A robot gripper is a box, 124 mm wide, with a lead screw and two guide rods along it. Design the plate that closes the end away from the motor. Heights are in mm from the box's outer floor, x from its middle, depths from the plate's inner face.

- Floor: 6 thick, five M3 clearance holes at x = 0, ±25 and ±50, 4 behind the inner face.
- Side walls: M3 threads at x = ±59, heights 12 and 34.
- Lead screw at height 67: bearing 10 × 22 × 6, starting 0.5 deep; the screw's Ø10 end reaches 8 deep.
- Guide rods Ø10 at x = ±42, height 73, reaching 4.5 deep, or 5 when they slide to this end.
- Two bars rest on the plate at height 82, each pressing with up to 500 N. Each is held from outside, 8 deep, by M3 screws at x = ±57, heights 66 and 76.
- A nut flange, 45 wide and 27 high, strikes the inner face round the screw with 1.2 kN at full opening.
- Nothing may stand above 88.

Six a year.

Screw and rods must lie parallel, so their seats are bored in one set-up, all from the inner face of an 8 mm plate of 6061.

The bearing's seat is Ø21.99 and 6.6 mm deep. That leaves 0.1 mm behind the outer ring, so the box's length never loads the bearing, and a 1.4 mm lip beyond. Round the screw the top edge rises in a crown of R18, to height 85, because the seat would otherwise come within 4 mm of the edge. The rods stand in blind seats 5 mm deep.

Three pockets, 6.5 mm deep, lighten the plate to a 1.5 mm skin. They stay clear of the nut's blow: the middle one ends at height 50, below the flange's lower edge at 53.5, and the side ones start at x = 28, outside its 22.5.

The bars' threads go through the full thickness. The floor's screws enter the lower edge, where 12 mm is left solid.

The model, in CadQuery:

```python
"""Far end plate. x is from the box's middle and z is the height from its outer floor; y is from the middle of its length, so the plate's inner face is y = 82."""

import cadquery as cq

PITCH = {3: 0.5, 4: 0.7, 5: 0.8, 6: 1, 8: 1.25, 10: 1.5}
CLEAR = {3: 3.4, 4: 4.5, 5: 5.5, 6: 6.6}
BREAK = 0.3
SNUG = 0.01
END_FLOAT = 0.1  # behind an outer ring, so that no stack of lengths loads its bearing
BLEND = 6.5  # inside corners of milled outlines
BOX_W = 124
BOX_L = 180
BASE_T = 6
END_PLATE_T = 8
END_PLATE_TOP = 82
SIDE_T = 6
BOX_X, BOX_Y = BOX_W / 2, BOX_L / 2
BOX_IN = BOX_Y - END_PLATE_T
POCKET_R = 5
CROWN_R = 18
TIE_W = 10
SCREW_Z = 67
ROD_X = 42
ROD_Z = 73
ROD_D = 10
ROD_SEAT = 5
SCREW_BEARING, SCREW_BEARING_Y = (10, 22, 6), 82.5  # 6900

SIDE_X, END_Y = BOX_X - SIDE_T / 2, BOX_Y - END_PLATE_T / 2
END_SCREW_X = (-50, -25, 0, 25, 50)
CORNER_SCREW_Z = (12, 34)
TIE_SCREW_Z = (66, 76)
CORNER_SCREWS = [(s * SIDE_X, z) for s in (1, -1) for z in CORNER_SCREW_Z]
TIE_X = BOX_X - TIE_W / 2
TIE_SCREWS = [(s * TIE_X, z) for s in (1, -1) for z in TIE_SCREW_Z]
END_POCKET_DEPTH = 6.5
SCREW_SEAT_END = SCREW_BEARING_Y + SCREW_BEARING[2] + END_FLOAT


def pocket(x0, x1, z0, z1):
    """A round-cornered pocket in the inner face."""
    return (
        cq.Workplane("XY")
        .box(x1 - x0, END_POCKET_DEPTH, z1 - z0, centered=(True, False, True))
        .edges("|Y")
        .fillet(POCKET_R)
        .translate(((x0 + x1) / 2, BOX_IN, (z0 + z1) / 2))
    )


def seat(x, z, d, depth, sink):
    """A flat-bottomed seat in the inner face, with its mouth broken to the sink diameter."""
    return (
        cq.Workplane("XY", origin=(x, BOX_IN, z))
        .polyline([(0, 0), (sink / 2, 0), (d / 2, (sink - d) / 2), (d / 2, depth), (0, depth)])
        .close()
        .revolve(360, (0, 0, 0), (0, 1, 0))
    )


def tapped(x, d, depth):
    """A blind tapped hole up from the bottom edge."""
    drill_d = d - PITCH[d]
    drill_depth = depth + 3 * PITCH[d]
    return (
        cq.Workplane("XZ", origin=(x, END_Y, BASE_T))
        .polyline([(0, 0), (d / 2, 0), (d / 2, depth), (drill_d / 2, depth),
                   (drill_d / 2, drill_depth), (0, drill_depth + 0.3 * drill_d)])
        .close()
        .revolve(360, (0, 0, 0), (0, 1, 0))
    )


inside = cq.Workplane("XZ", origin=(0, BOX_IN, 0))
crown = inside.center(0, SCREW_Z).circle(CROWN_R).extrude(-END_PLATE_T)
plate = (
    inside.center(0, (BASE_T + END_PLATE_TOP) / 2)
    .rect(BOX_W, END_PLATE_TOP - BASE_T)
    .extrude(-END_PLATE_T)
    .union(crown)
    .edges("|Y")
    .edges(cq.selectors.BoxSelector((-CROWN_R, BOX_IN, END_PLATE_TOP - 1), (CROWN_R, BOX_Y, END_PLATE_TOP + 1)))
    .fillet(BLEND)
)

plate = (
    plate.cut(pocket(28, BOX_X - 9, BASE_T + 12, ROD_Z - 9))
    .cut(pocket(9 - BOX_X, -28, BASE_T + 12, ROD_Z - 9))
    .cut(pocket(-25, 25, BASE_T + 12, SCREW_Z - 17))
)

plate = plate.copyWorkplane(inside).pushPoints(CORNER_SCREWS).hole(CLEAR[3])
plate = plate.copyWorkplane(inside).pushPoints(TIE_SCREWS).hole(3)
plate = plate.copyWorkplane(inside).pushPoints([(0, SCREW_Z)]).hole(SCREW_BEARING[1] - 4)

plate = plate.cut(seat(0, SCREW_Z, SCREW_BEARING[1] - SNUG, SCREW_SEAT_END - BOX_IN, SCREW_BEARING[1] + 2 * BREAK))
for x in (ROD_X, -ROD_X):
    plate = plate.cut(seat(x, ROD_Z, ROD_D + 0.02, ROD_SEAT, ROD_D + 2 * BREAK))
for x in END_SCREW_X:
    plate = plate.cut(tapped(x, 3, 8.5))

result = plate
```
